Below the drain valve of a benchtop chiller, this part leads the liquid down and then rearward to a hose fitting, so that the hose stays clear of the valve's hexagon. Measured from the valve's horizontal axis and the outer face of the rear wall, the valve has a downward socket of 8.1 mm bore, 6.6 mm behind the wall, with its mouth 9 mm and its floor 6.5 mm below the axis; the fitting has a forward-facing socket of the same bore, 4 mm deep, with its floor 38.6 mm behind the wall and its centre 38.5 mm below the axis. Both neighbours are 316 with 5 mm passages, a user pushing on a hose may press forward with 60 N, the water or glycol is at −20 to 70 °C, and 2,000 are needed a year.

The path is two legs at a right angle, so one bend in a stock tube makes it, with no joint at the corner. Stainless 316 matches both neighbours and can be welded into their sockets.

The tube is 8 mm outside with a 1 mm wall. Its 6 mm bore is wider than the 5 mm passages on either side, so it does not throttle the drain.

Each leg measures 32 mm to the corner. A bend radius of 16 mm, twice the diameter, leaves 16 mm straight at both ends, for the bending tool to grip and for the sockets.

The hose's push loads the downward leg as a lever, from the fitting's centre to the mouth of the valve's socket: 38.5 − 9 = 29.5 mm. The tube's section modulus is 34.4 mm³, so 60 N gives 60 x 29.5 / 34.4 = 51 MPa, well below the yield point of 316.

The model, in FreeCAD:

```python
"""Drain elbow, drawn in its place in the chiller.

The origin is on the floor under the middle of the cabinet's front face, with y to the rear and z up.
The valve's axis lies at x = 60, z = 190, and the outer face of the rear wall at y = 446.
"""

import FreeCAD as App
import Part
from FreeCAD import Vector

REAR_WALL_Y = 446
DRAIN_X = 60
DRAIN_Z = 190
OUTLET_AT = 6.6
ELBOW_D = 8
ELBOW_WALL = 1
ELBOW_R = 16
AFT = Vector(0, 1, 0)
RIGHT = Vector(1, 0, 0)
DOWN = Vector(0, 0, -1)
DRAIN_ELBOW = [Vector(DRAIN_X, REAR_WALL_Y + OUTLET_AT + z, DRAIN_Z - y) for y, z in ((6.5, 0), (38.5, 0), (38.5, 32))]
corners = DRAIN_ELBOW
d = ELBOW_D
wall = ELBOW_WALL
radius = ELBOW_R

bend_start = corners[1] - DOWN * radius
bend_end = corners[1] + AFT * radius
bend_centre = bend_start + AFT * radius

outer = Part.Wire(Part.makeCircle(d / 2, corners[0], DOWN))
inner = Part.Wire(Part.makeCircle(d / 2 - wall, corners[0], DOWN))
ring = Part.Face(outer).cut(Part.Face(inner)).Faces[0]
bend_ring = ring.translated(bend_start - corners[0])
end_ring = bend_ring.rotated(bend_centre, RIGHT, 90)

inlet = ring.extrude(bend_start - corners[0])
bend = bend_ring.revolve(bend_centre, RIGHT, 90)
outlet = end_ring.extrude(corners[2] - bend_end)
tube = inlet.multiFuse([bend, outlet]).removeSplitter()

result = tube
Part.show(result)
```
